- Job: keep two toothed belts apart that run side by side on one driving pulley of a pool cleaner.
- Pulley: T5, 27 teeth, 42.2 mm over the tips. Its grooves are 1.4 mm deep, 2.95 mm wide at the tip and 1.74 mm at the root.
- From the free end of the teeth (datum), they run 12.2 mm to a flange. The first 4.5 mm taper slightly toward the free end; the rest is straight.
- Belts: 5 mm wide, backs at a radius of 22.1 mm. Each needs at least 0.2 mm of play on either side.
- The outer belt goes on first, then this piece, then the inner belt, all from the free end.
- Load: only the belts' sideways drift, at 30 rpm.
- Runs in chlorinated water, without grease.
- 40,000 a year.

Two 5 mm belts with their play leave 1.4 mm of the 12.2 mm of teeth. The ring is 1.2 mm thick, so each belt gets a 5.5 mm lane with 0.25 mm on either side.

Its bore repeats the pulley's outline, 0.04 mm tighter all round. It presses on over the teeth, cannot turn, and needs no groove or clip. It sits from 5.5 to 6.7 mm, past the tapered part, where the grip is even.

The outside is 49 mm, which stands 2.4 mm above the belts' backs, so a drifting belt meets a full face. Acetal slides well on a wet belt. The flat ring lies wholly in one half of its mould, with 2° of draft on its rim.

CAD program (build123d, mm):

```python
"""Belt divider; z = 0 lies 5.5 mm from the free end of the pulley's teeth, and z points to its flange."""

import math
from build123d import *

DRAFT = 1
LEAST_DRAFT = 0.75
BELT_PITCH = 5
PULLEY_TEETH = 27
PULLEY_D = 42.2
PULLEY_FLANGE_D = 49
DIVIDER_T = 1.2
PULLEY_R = PULLEY_TEETH * BELT_PITCH / (2 * math.pi)


def tan(degrees):
    return math.tan(math.radians(degrees))


def polar(r, degrees):
    return r * math.cos(math.radians(degrees)), r * math.sin(math.radians(degrees))


def outline(points):
    """A face through (x, y) corners; a third number rounds that corner."""
    corners = [Vector(p[0], p[1]) for p in points]
    runs = []
    for k, point in enumerate(points):
        here, before, after = corners[k], corners[k - 1], corners[(k + 1) % len(points)]
        if len(point) < 3 or point[2] <= 0:
            runs.append([here])
            continue
        back, on = (before - here).normalized(), (after - here).normalized()
        half = math.radians(back.get_angle(on)) / 2
        leg, sag = point[2] / math.tan(half), point[2] / math.sin(half) - point[2]
        runs.append([here + back * leg, here + (back + on).normalized() * sag, here + on * leg])
    edges = []
    for run, following in zip(runs, runs[1:] + runs[:1]):
        if len(run) == 3:
            edges.append(Edge.make_three_point_arc(*run))
        if (run[-1] - following[0]).length > 1e-6:
            edges.append(Edge.make_line(run[-1], following[0]))
    return Face(Wire(edges))


def handedness(points):
    """1 if the corners run anticlockwise, else -1."""
    return math.copysign(1, sum(a[0] * b[1] - a[1] * b[0] for a, b in zip(points, points[1:] + points[:1])))


def block(shape, wide, narrow, draft=DRAFT, plane=Plane.XY, mode=Mode.ADD):
    """Extrudes an outline from the level "wide" of a plane to the level "narrow", with draft."""
    way = math.copysign(1, narrow - wide)
    start = plane.offset(wide)
    if isinstance(shape, list):
        shape = [(p[0], way * p[1], *p[2:]) for p in shape]
        shape = outline(shape if handedness(shape) > 0 else shape[::-1])
        start = Plane(start.origin, plane.x_dir, plane.z_dir * way)
    return extrude(start * shape, abs(narrow - wide), dir=plane.z_dir * way, taper=draft, mode=mode)


def spin(profile, plane=Plane.XY, mode=Mode.ADD, arc=360):
    """Revolves a (radius, height) outline about the normal of a plane."""
    face = Plane(plane.origin, plane.x_dir, -plane.y_dir) * (outline(profile) if isinstance(profile, list) else profile)
    return revolve(face, Axis(plane.origin, plane.z_dir), arc, mode=mode)


def peg(at, d, wide, narrow, draft=LEAST_DRAFT, plane=Plane.XY, mode=Mode.ADD):
    """A round boss, d across at the level "wide", with draft toward the level "narrow"."""
    axis = Plane(plane.from_local_coords((*at, 0)), plane.x_dir, plane.z_dir)
    return spin([(0, wide), (d / 2, wide), (d / 2 - abs(narrow - wide) * tan(draft), narrow), (0, narrow)], axis, mode)


def toothed(grow=0):
    """The outline of a T5 pulley; one of its teeth lies on the y axis."""
    tip, root = PULLEY_D / 2 + grow, PULLEY_D / 2 - 1.4 + grow
    corners = []
    for k in range(PULLEY_TEETH):
        middle = 90 + (k + 0.5) * 360 / PULLEY_TEETH
        for r, across in ((tip, -1.5 + grow), (root, -0.95 + grow), (root, 0.95 - grow), (tip, 1.5 - grow)):
            corners.append(polar(r, middle + math.degrees(across / PULLEY_R)))
    return corners


with BuildPart() as ring:
    peg((0, 0), PULLEY_FLANGE_D, 0, DIVIDER_T, 2)
    block(toothed(-0.04), -1, DIVIDER_T + 1, 0, mode=Mode.SUBTRACT)

result = ring.part
```
